Two fans drive 0.09 m³/s of warm air out of an outdoor charger, one behind the louvred cover of each side wall. This part carries a fan on the cover and leads its air to all the louvres.

- Datum: the middle of the cover's inner face.
- Cover: four M4 studs, 6.5 mm long, 32 mm to either side and 101.5 mm above and below. The louvres fill 84 x 177 mm and reach 8.3 mm inward.
- Fan: 92 mm square, 38 mm deep, 0.22 kg, M4 holes at 82.5 mm pitch, axis 42 mm above the datum.
- A foam mat, 97 x 185 x 5 mm, must stay behind the louvres.
- Part and fan go in from outside through an opening of 102 x 220 mm. With the fan's guard and screws they must end within 85 mm of the cover.
- Damp air up to 65 °C.
- Needed: 4,000 a year.

A fan set straight on the louvres would blow through only some of them. I put a box between, 100 x 188 mm and 34 mm deep. Each fan moves 0.045 m³/s: 7.7 m/s through its 86 mm hole, but only 2.5 m/s over the 97 x 185 mm inside the box, where the mat lies.

It is laser-cut and bent from 1.5 mm galvanised sheet, which needs no paint.

Only top and bottom have flanges, 14 mm wide, with 4.8 mm holes for the studs. The box is then 216 mm long and passes the opening. Flanges at the sides would make it 128 mm wide, and it would not.

An M4 nut bears on a face 5.9 mm across, so a 5.5 mm hole would leave it a ring of only 0.2 mm. A 4.8 mm hole leaves 0.55 mm and still lets the pitch be 0.8 mm out.

Six 7.1 mm holes in the fan's wall take pressed-in posts, 20 mm long: four behind the fan's screws and two lower down. They end 14 mm from the cover, so the 5 mm mat has 0.7 mm of play between them and the louvres.

These posts set the thickness of the sheet: M4 posts need about 1.27 mm to grip, so 1 mm would be too thin. With 1.5 mm the mat just fills the box. The flanges leave 5 mm of the 6.5 mm studs, no more than the height of an M4 lock nut. I therefore ask the cover's designer for studs 8.5 mm long, which stand 2 mm out of the nut.

The part in build123d (millimetres):

```python
"""Fan box. Spreads the fan's air over mat and louvres. Its flanges lie on z = 0"""

import math
from build123d import *

STUD_HOLE = 4.8  # for the cover's M4 studs; a wider one leaves their nuts too little to bear on
STANDOFF_D = {3: 4.2, 4: 7.1, 6: 8.7}
EXHAUST_FAN = 92
EXHAUST_RISE = 42
FAN_PITCH = {40: 32, 80: 71.5, 92: 82.5}
FAN_BOX, FAN_BOX_FLANGE, FAN_BOX_PITCH = (100, 188, 34), 14, (64, 203)
MAT_POST_DROP = 75
CASE_T = 1.5  # the pressed-in M4 posts need 1.27 to grip
RIGHT = (1, 0, 0)
REAR = (0, 1, 0)
UP = (0, 0, 1)
CUT = Mode.SUBTRACT


def across(axis, at=0):
    """The sketch plane square to an axis. Its coordinates are y, z for X; x, z for Y; x, y for Z."""
    return {"X": Plane.YZ.offset(at), "Y": Plane.XZ.offset(-at), "Z": Plane.XY.offset(at)}[axis]


def outline(corners):
    """A face with straight sides through corners (u, v) or (u, v, radius)."""
    ends, edges = [], []
    for k, corner in enumerate(corners):
        here, radius = Vector(*corner[:2]), corner[2] if len(corner) > 2 else 0
        back, ahead = ((Vector(*corners[i % len(corners)][:2]) - here).normalized() for i in (k - 1, k + 1))
        half = math.radians(back.get_angle(ahead)) / 2
        ends.append([here + way * (radius / math.tan(half)) for way in (back, ahead)])
        if radius:
            crown = here + (back + ahead).normalized() * (radius / math.sin(half) - radius)
            edges.append(Edge.make_three_point_arc(ends[-1][0], crown, ends[-1][1]))
    edges += [Edge.make_line(a[1], b[0]) for a, b in zip(ends, ends[1:] + ends[:1]) if (a[1] - b[0]).length > 1e-6]
    face = Face(Wire(edges))
    return face if face.normal_at().Z > 0 else -face


def folded(path, t, radius=None):
    """The section of a sheet that lies to the left of path and is bent at each corner."""
    radius, near, far = radius or t, [], []
    points = [Vector(*p) for p in path]
    ways = [(b - a).normalized() for a, b in zip(points, points[1:])]
    for point, a, b in zip(points, ways[:1] + ways, ways + ways[-1:]):
        other = point + Vector(-a.Y - b.Y, a.X + b.X) * (t / (1 + a.dot(b)))
        turn = a.cross(b).Z
        radii = (0, 0) if abs(turn) < 1e-9 else (radius + t, radius) if turn > 0 else (radius, radius + t)
        near.append((point.X, point.Y, radii[0]))
        far.append((other.X, other.Y, radii[1]))
    return outline(near + far[::-1])


def grid(u_pitch, v_pitch, at=(0, 0)):
    return [(at[0] + u * u_pitch / 2, at[1] + v * v_pitch / 2) for u in (-1, 1) for v in (-1, 1)]


def about(size, middle=0):
    return middle - size / 2, middle + size / 2


def prism(sketch, axis, span, mode=Mode.ADD, taper=0):
    """Extrudes a sketch along an axis, from span[0] to span[1]."""
    way = Vector({"X": RIGHT, "Y": REAR, "Z": UP}[axis]) * math.copysign(1, span[1] - span[0])
    faces = [across(axis, span[0]) * face for face in sketch.faces()]
    faces, length = [f if f.normal_at().dot(way) > 0 else -f for f in faces], abs(span[1] - span[0])
    if taper:  # drafted upright, so that its sides stay planes and cones
        seat = Plane(faces[0]).location
        drafted = Solid.extrude_taper(seat.inverse() * faces[0], (0, 0, length), taper)
        add(seat * (drafted if drafted.center().Z > 0 else drafted.mirror(Plane.XY)), mode=mode)
    else:
        extrude(faces, amount=length, dir=way, mode=mode)


def block(x, y, z, mode=Mode.ADD):
    with Locations((sum(x) / 2, sum(y) / 2, sum(z) / 2)):
        Box(abs(x[1] - x[0]), abs(y[1] - y[0]), abs(z[1] - z[0]), mode=mode)


def rods(axis, spots, d, span, mode=Mode.ADD, end_d=None):
    """Cylinders along an axis; with end_d, cones that have that diameter at span[1]."""
    with Locations(*[across(axis, sum(span) / 2).location * Pos(*spot) for spot in spots]):
        if end_d is None:
            Cylinder(d / 2, abs(span[1] - span[0]), mode=mode)
        else:
            low, high = (d, end_d) if (span[1] > span[0]) != (axis == "Y") else (end_d, d)
            Cone(low / 2, high / 2, abs(span[1] - span[0]), mode=mode)


def holes(axis, spots, d, span, end_d=None):
    rods(axis, spots, d, span, CUT, end_d)


EXHAUST_SCREWS = grid(FAN_PITCH[EXHAUST_FAN], FAN_PITCH[EXHAUST_FAN], (0, EXHAUST_RISE))
MAT_POSTS = EXHAUST_SCREWS + [(s * FAN_PITCH[EXHAUST_FAN] / 2, -MAT_POST_DROP) for s in (-1, 1)]

(w, h, deep), t = FAN_BOX, CASE_T
brim = h / 2 + FAN_BOX_FLANGE
with BuildPart() as box:
    prism(folded([(brim, t), (h / 2, t), (h / 2, deep), (-h / 2, deep), (-h / 2, t), (-brim, t)], t), "X", about(w - 4 * t))
    prism(folded([(w / 2, 0), (w / 2, deep), (-w / 2, deep), (-w / 2, 0)], t), "Y", about(h - 4 * t))
    for s in (-1, 1):
        block((s * w / 2, s * (w / 2 - t)), about(h), (0, deep - 3 * t))
    with BuildSketch(across("Z", deep)):
        with Locations((0, EXHAUST_RISE)):
            Circle(EXHAUST_FAN / 2 - 3)
        with Locations(MAT_POSTS):
            Circle(STANDOFF_D[4] / 2)
    extrude(amount=-t, mode=CUT)
    holes("Z", grid(*FAN_BOX_PITCH), STUD_HOLE, (0, t))

result = box.part
```
